This ring preloads the wire-race bearing of an air-driven indexing table. Heights are from the plane of the ball centres. It screws onto the steel table plate, M222x1.5 from +2.5 to +9; above +10 the plate is 220 mm across, ending at +15, our height limit. Its shoulder below lies at −0.5. Sixty balls run on a 242 mm track; the housing bore is 244 mm. The ring backs the upper inner wire from above and inside: 2.5 mm thick, centreline 234.6 mm across at +3.7. A rubber seal, 236.6 mm bore and 3.3 mm high, sits on the ring from +10.6. Fitters set preload within 0.03 mm with a pin spanner (3 mm pins, 227 mm apart). An M3 screw in the plate, 107.5 mm from the axis, then locks it with its 8 mm head, seated at +13. Load: 4,000 N downwards, 100 mm off centre. Oil mist; 500 a year.

Preload has to be set in steps under 0.03 mm and then stay. Sixty scallops, arcs of an 8.4 mm circle and 2 mm deep, cut the ring's inner edge, and the screw head lies in one of them. Moving on by one scallop is 1.5 / 60 = 0.025 mm.

The ring is turned from C45, so it expands with the steel plate, and zinc plated against rust. The wire lies in a square turned corner. Downward load reaches the balls through this ring: with contact at 45°, the worst ball takes (4,000 / 60 + 4 × 400 / (0.242 × 60)) / cos 45° = 250 N. The thread engages over 6.5 mm, with a 3 mm relief above it for the tool to run out. The underside stays 1 mm above the plate's shoulder, so the shoulder doesn't stop the preload.

At 240 mm across, the ring clears the housing by 2 mm all round. A groove 0.8 mm deep holds the stretched seal, and two 3 mm holes take the spanner.

CAD program (CadQuery, mm):

```python
"""Clamping ring, as fitted; z = 0 lies 74 mm below the plane of the ball centres."""

from math import cos, radians, sin, sqrt
import cadquery as cq


def polar(r, *angles):
    return [(r * cos(radians(a)), r * sin(radians(a))) for a in angles]


EDGE, FINE_EDGE = 0.3, 0.2  # breaks on edges that a hand meets; the fine one round scallops and spanner holes
TOP_Z = 89
BALL_D = 8
WIRE_D = 2.5
TRACK_R = 121
TRACK_Z = 74
RAIL_OFF = (BALL_D + WIRE_D) / 2 / sqrt(2)
BED = RAIL_OFF + WIRE_D / 2  # half the side of the square bed
PLATE_R = 110
RING_R = 120
RING_GAP = 0.3
SCALLOPS = 60
SCALLOP_R = 107.5
SCALLOP_D = 8.4
SCALLOP_DEPTH = 2
SPANNER_HOLES, SPANNER_HOLE = polar(113.5, 123, 303), (3, 3)
SEAL_SEAT_R = 119.2
SEAL_Z = 84.6
SEAL_TOP = 87.9
SEAL_GROOVE = (SEAL_Z - 0.1, SEAL_TOP + 0.1)
RING_Z = 74.5
RING_THREAD = (222, 1.5)
THREAD_Z = (76.5, 83)
RELIEF = 3


def turned(*profile):
    """A body of revolution about z from (radius, z) corners."""
    return cq.Workplane("XZ").polyline(profile).close().revolve(360, (0, 0, 0), (0, 1, 0))


def drill(d, depth):
    """A cutter for a blind hole with a broken rim, its top at z = 0."""
    return turned((0, 0), (d / 2 + FINE_EDGE, 0), (d / 2, -FINE_EDGE), (d / 2, -depth), (0, -depth)).val()


bore, thread, relief_top = PLATE_R + RING_GAP, RING_THREAD[0] / 2, THREAD_Z[1] + RELIEF
ring = turned(
    (thread, RING_Z), (TRACK_R - BED, RING_Z), (TRACK_R - BED, TRACK_Z + BED), (RING_R, TRACK_Z + BED),
    (RING_R, SEAL_GROOVE[0]), (SEAL_SEAT_R, SEAL_GROOVE[0]), (SEAL_SEAT_R, SEAL_GROOVE[1]), (RING_R, SEAL_GROOVE[1]),
    (RING_R, TOP_Z), (bore, TOP_Z), (bore, relief_top), (thread + 0.2, relief_top),
    (thread + 0.2, THREAD_Z[1]), (thread, THREAD_Z[1]),
).faces(">Z").edges().chamfer(EDGE)

top = cq.Workplane("XY", origin=(0, 0, TOP_Z))
scallop = drill(SCALLOP_D, SCALLOP_DEPTH)
spanner_hole = drill(*SPANNER_HOLE)
scallops = top.polarArray(SCALLOP_R, 0, 360, SCALLOPS).eachpoint(lambda loc: scallop.moved(loc), True)
spanner_holes = top.pushPoints(SPANNER_HOLES).eachpoint(lambda loc: spanner_hole.moved(loc), True)

result = ring.cut(scallops).cut(spanner_holes)
```
